- The mouth of a dust extraction hose, beside a foam cutter on a robot.
- Datum: the hose's axis, with y toward the cutter's tip. The spindle's axis runs parallel, 78 mm aside.
- The hose has a 68 mm bore and ends at y = 106. The part is bonded into it.
- Spindle nose: at most 66 mm across from y = 100, ending at y = 115. Then comes a collet nut 42 mm across, up to y = 169.
- The mouth must stay behind the front of that nut, so that the cutter can go in to its full depth.
- Load: air, foam chips, and a light knock against the blank, which must not be scratched badly.
- It rides on the arm, so weight counts.
- Make 40 a year.

A round mouth is enough here, because the robot turns it along with the cutter. That makes the part a plain turned piece. I choose PVC: it is light and bonds well to the hose. It is softer than metal but still far harder than the foam, so at a knock the shape of the part's edges decides how badly the blank is scratched. At 40 a year a mould wouldn't pay.

The spigot is 68 mm in diameter and goes 24 mm into the hose, with a chamfered end to start it. A collar of 86 mm stops the hose and covers its cut end. On the spindle's side the collar comes to 78 - 43 = 35 mm from the spindle's axis, 2 mm clear of the nose.

In front the outside tapers to 76 mm and ends at y = 152, 17 mm behind the nut's front. Square edges on the rim there would cut into the foam: the outer one at a flat face, the inner one where a corner or bulge of the blank enters the mouth. The collar stands 5 mm further out, so a knock from the side can land on its back edge, which would cut too if it were square. These three edges therefore have a 1.5 mm radius; that leaves 0.5 mm of the rim's 3.5 mm wall flat.

The bore is 69 mm at the mouth and 61 mm through the spigot, which leaves 3.5 mm of wall at both ends.

The part in FreeCAD (millimetres):

```python
"""Nozzle. The hose's axis is z here: heights along z are the brief's y."""

import FreeCAD as App
import Part
from FreeCAD import Vector


def spun(profile):
    """A solid of revolution about z, from (diameter, height) corners."""
    points = [Vector(d / 2, 0, z) for d, z in profile]
    face = Part.Face(Part.makePolygon(points + points[:1]))
    return face.revolve(Vector(0, 0, 0), Vector(0, 0, 1), 360)


NOZZLE_D = 76
NOZZLE_HOSE = (-95, 106)
NOZZLE_OUT = [(NOZZLE_D - 10, 82), (NOZZLE_D - 8, 84), (NOZZLE_D - 8, NOZZLE_HOSE[1]), (NOZZLE_D + 10, NOZZLE_HOSE[1]), (NOZZLE_D + 10, 117), (NOZZLE_D, 129), (NOZZLE_D, 152)]
NOZZLE_IN = [(NOZZLE_D - 15, 82), (NOZZLE_D - 15, 128), (NOZZLE_D - 7, 128), (NOZZLE_D - 7, 152)]

KNOCK_EDGES, KNOCK_R = (NOZZLE_OUT[3], NOZZLE_OUT[-1], NOZZLE_IN[-1]), 1.5  # the collar's back edge and the rim's two edges can knock against the blank

nozzle = spun(NOZZLE_OUT + NOZZLE_IN[::-1])
knock_edges = [
    edge for edge in nozzle.Edges
    if isinstance(edge.Curve, Part.Circle)
    and (round(2 * edge.Curve.Radius, 3), round(edge.Curve.Center.z, 3)) in KNOCK_EDGES
]
nozzle = nozzle.makeFillet(KNOCK_R, knock_edges)

result = nozzle
Part.show(result)
```
